- One of two uprights that carry a truck's control arm on its swivelling post. The arm tilts from upright to 90° forward.
- Datum: the tilt axis; "front" is the side to which the arm lowers.
- The post's flat top is 49 mm below, 3° out of square to the upright arm.
- A bush of 18 mm outside diameter sits on the axis.
- An 8 mm gas-spring pin, pressed into both uprights, lies 16 mm in front and 14 mm below.
- An M8 x 1 proximity switch, 17 mm behind and 17 mm below, watches the arm's cheek.
- Room between spring and cheek: 12.6 mm.
- The arm must be stopped upright by a level face 32 mm above the axis, and lowered by an upright face 14 mm behind it.
- Abuse load: 300 N at the grips, 750 mm from the axis, shared by both uprights.
- Made 200 times a year.

I want one flat plate to do four jobs: bearing, spring anchor, switch holder and end stop. S355 of 12 mm fits the room with 0.6 mm to spare, and gives the switch over 11 mm of thread.

The outline makes the stops. Its top edge is the level face at 32 mm. Below the axis the plate steps back to a root that starts 14 mm behind it, and the front of that root stops the lowered arm. The front corners have 30 mm radii, so the arm can swing round them.

The root is 24 mm wide and is the weakest section. At the upright stop 300 N acts 0.8 m above the weld, so each plate takes 120 N m, or 104 MPa.

Between bush and switch thread 11 mm of steel remain. The blank is laser-cut and tapped. The bush bore and the spring pin's hole are cut undersize and reamed after welding, each in line with its partner, because welding would pull two finished bores out of line and a laser-cut hole is too rough to grip a pressed pin.

The part in FreeCAD (millimetres):

```python
"""Switch lug."""

from math import cos, radians, sin, tan

import FreeCAD as App
import Part
from FreeCAD import Vector

PIVOT_Z = 402
TILLER_LEAN = 3
TURRET_Z = (343, 353)
LUG_T = 12
LUG_ROOT = 14
LUG_SHOULDER = 32
BUSH_D = 18
SPRING_FOOT = (-16, -14)
SPRING_PIN = 8
TILT_SWITCH_AT = (17, -17)
TILT_SWITCH = (8, 16)


def outline(x, corners):
    """A polygon; a third number rounds that corner."""
    points = [Vector(x, c[0], c[1]) for c in corners]
    edges = []
    ends = []
    for i, corner in enumerate(corners):
        point = points[i]
        if len(corner) < 3:
            ends.append((point, point))
            edges.append(None)
            continue
        radius = corner[2]
        back = (points[i - 1] - point).normalize()
        ahead = (points[(i + 1) % len(points)] - point).normalize()
        half = back.getAngle(ahead) / 2
        start = point + back * (radius / tan(half))
        end = point + ahead * (radius / tan(half))
        middle = point + (back + ahead).normalize() * (radius / sin(half) - radius)
        ends.append((start, end))
        edges.append(Part.Arc(start, middle, end).toShape())
    loop = []
    for i, arc in enumerate(edges):
        if arc:
            loop.append(arc)
        loop.append(Part.LineSegment(ends[i][1], ends[(i + 1) % len(ends)][0]).toShape())
    return Part.Face(Part.Wire(loop))


def holes(x, spots, diameter, depth):
    """Holes from a plane into the piece behind it."""
    return [Part.makeCylinder(diameter / 2, depth, Vector(x - depth, y, z), Vector(1, 0, 0)) for y, z in spots]


CENTRE = [(0, 0)]


def make_tiller_lug():
    """The shoulder stops the arm upright and the root's front face stops it lowered."""
    foot = lambda y: (y, (TURRET_Z[1] - PIVOT_Z) / cos(radians(TILLER_LEAN)) + y * tan(radians(TILLER_LEAN)))
    profile = outline(-LUG_T / 2, [foot(LUG_ROOT), (LUG_ROOT, -30), (-31, -30, 30), (-31, LUG_SHOULDER, 30), (38, LUG_SHOULDER, 2), foot(38)])
    lug = profile.extrude(Vector(LUG_T, 0, 0))
    lug = lug.cut(holes(LUG_T / 2, CENTRE, BUSH_D, LUG_T))
    return lug.cut(holes(LUG_T / 2, [SPRING_FOOT], SPRING_PIN, LUG_T))


lug = make_tiller_lug()
lug = lug.cut(holes(LUG_T / 2, [TILT_SWITCH_AT], TILT_SWITCH[0], LUG_T))

result = lug
Part.show(result)
```
